The main pivot of an overhead arm turns on a 70 mm spindle in two taper roller bearings, 32014. This part keeps their inner rings apart while a nut clamps the stack.

The inner rings' facing ends are nominally 60 mm apart, and each end face is about 79 mm across. The roller cages run close round these ends, so bearing tables allow a spacer of at most about 78 mm there. The outer rings rest on two shoulders in the housing, also nominally 60 mm apart. That distance and the bearings' own widths vary, so the inner rings' distance must be matched to each housing and its pair to give the right preload. The housing's bore round the part is 98 mm and stands still while the part turns. The pivot's tilting moment tries to push the rings apart with up to 13 kN, so allow for a clamping force of 25 kN. It runs in grease. One per machine, 60 a year.

A plain ring is enough, as long as its ends are flat, parallel and easy to trim. It is turned from C45.

The bore is 70.3 mm, so it slides over the 70 mm spindle and leaves the centring to the bearings. The outside is 77 mm, which covers the end face of each inner ring to within 1 mm of its edge and stays 10.5 mm clear of the housing. An outside of 80 mm would cover the whole face, but that is 2 mm over the limit for the roller cages, and the ring could rub on them.

At 77 mm that leaves 775 mm² of section. Under 25 kN it is pressed with 32 MPa, so it barely shortens and the preload stays as set.

The length is 60 mm nominal. The ends are faced to suit the measured housing and pair of bearings, which sets the preload without shims. A ring turned to 60 mm would have nothing left to face off, and a pair may need a few tenths more, so it is first turned 61 mm long. The model shows it faced to the nominal length. All four edges have 0.5 mm chamfers, so no burr gets between the faces. The facing can take them off, so they must be cut again after it.

The model, in FreeCAD:

```python
"""Bearing spacer."""

import FreeCAD as App
import Part
from FreeCAD import Vector

CONE1_Z = 35
CUP1_Z = 120
T32014 = 25
SPACER1_Z = CONE1_Z + T32014
SPACER1_L = CUP1_Z - SPACER1_Z  # nominal, as fitted; turned 61 long first, then the ends are faced to suit the housing and its pair of bearings
BORE = 70.3
OUTSIDE = 77  # the roller cages allow 78 outside
CHAMFER = 0.5

piece = Part.makeCylinder(OUTSIDE / 2, SPACER1_L)
piece = piece.cut(Part.makeCylinder(BORE / 2, SPACER1_L + 2, Vector(0, 0, -1)))

rims = [e for e in piece.Edges if isinstance(e.Curve, Part.Circle)]
result = piece.makeChamfer(CHAMFER, rims)
Part.show(result)
```
